Under each motor of a toy quadcopter a cover closes the motor's pod and keeps a rubber landing foot in place; 800,000 are needed a year. With z up from the floor on the motor's axis, the pod ends at z 15 in a hexagon 11.2 mm across flats, with a hexagonal spigot of 9.6 mm reaching down 2 mm inside; two sprung catches hang at y ±6.9, with barbs 2.8 mm wide that reach in to y ±6.2 and whose upper faces lie at z 8. The 7 mm motor ends at z 4, gets hot, and has two 0.8 mm leads looping into its rear from the -x side. The foot has a 4.6 mm stem with a key 1.4 mm wide out to x 3 and a 6.4 mm pad from z 1.95 up, which bears on the motor and takes the landing.

The foot passes the landing straight to the motor, so this part only has to retain it, and can be thin: 0.75 mm of injection-moulded PP.

It is a hexagonal cup that fits over the spigot, so it can't turn out of its catches. A lug on each of two opposite flats rests on a barb with 0.4 mm of overlap. The rim ends at z 14.75. That 0.25 mm gap lets it be pushed past the barbs, and the squeezed foot then presses it back onto them.

The other four flats have vents, 3.4 mm wide and open up to z 12.4, which let out the air that cools the motor.

A 4.8 mm hole in the floor passes the stem, with a keyway that turns the foot the right way round and a 2 mm slot for the loop of the leads. The walls lean by 2.5 degrees, so that the mould can shut on them to form the vents.

The model, in CadQuery:

```python
"""Pod cup."""

import math
import cadquery as cq

THIN = 0.75
DRAFT = 1
CORE_DRAFT = 0.5  # bores, ribs and posts
MOTOR_D = 7
ARM_LOW = 15
POD_FLATS = 11.2
CUP_VENT_W, CUP_VENT_TOP, CUP_VENT_ANGLES = 3.4, 12.4, (30, 150, 210, 330)  # the motor's cooling air leaves here
CUP_LOW = 1.2
CUP_DRAFT = 2.5
FOOT_D = 4.6
FOOT_SLOT_W = 2.6
FOOT_KEY_W = 1.4
FOOT_KEY_END = 3
CATCH_Y = 6.9
CATCH_Z = 8
CATCH_ROOM = 0.25  # over the cup's rim: it goes so far past the barbs, and the foot presses it back onto them
CUP_TOP = ARM_LOW - CATCH_ROOM

RIM = cq.Plane(origin=(0, 0, CUP_TOP), xDir=(1, 0, 0), normal=(0, 0, -1))  # looks down into the cup


def hexagon(flats, low):
    """A hexagon with its corners on the x axis, from the rim down to low, narrowing downward."""
    corners = flats / math.cos(math.radians(30))
    return cq.Workplane(RIM).polygon(6, corners).extrude(CUP_TOP - low, taper=CUP_DRAFT)


def cup_vents():
    x0, x1 = POD_FLATS / 2 - THIN - 0.7, POD_FLATS
    vent = (
        cq.Workplane("XY", origin=(0, 0, CUP_LOW))
        .center((x0 + x1) / 2, 0)
        .rect(x1 - x0, CUP_VENT_W)
        .extrude(CUP_VENT_TOP - CUP_LOW, taper=DRAFT)
    )
    return [vent.rotate((0, 0, 0), (0, 0, 1), angle) for angle in CUP_VENT_ANGLES]


cup = hexagon(POD_FLATS, CUP_LOW).faces("<Z").edges().chamfer(0.4)

# lugs for the catches
lug_in, lug_out = POD_FLATS / 2 - 1, CATCH_Y - 0.2
lug_y = (lug_in + lug_out) / 2
lugs = (
    cq.Workplane(RIM)
    .pushPoints([(0, lug_y), (0, -lug_y)])
    .rect(1.6, lug_out - lug_in)
    .extrude(CUP_TOP - CATCH_Z, taper=CORE_DRAFT)
)
cup = cup.union(lugs).cut(hexagon(POD_FLATS - 2 * THIN, CUP_LOW + THIN))

for vent in cup_vents():
    cup = cup.cut(vent)

floor = cq.Workplane("XY", origin=(0, 0, CUP_LOW))
key_end = FOOT_KEY_END + 0.1
loop_end = MOTOR_D / 2 + 0.2
cup = (
    cup.cut(floor.circle((FOOT_D + 0.2) / 2).extrude(THIN))
    .cut(floor.center(key_end / 2, 0).rect(key_end, FOOT_KEY_W + 0.2).extrude(THIN))
    .cut(floor.center(-loop_end / 2, 0).rect(loop_end, FOOT_SLOT_W - 0.6).extrude(THIN))  # room for the leads' loop
)

result = cup
```
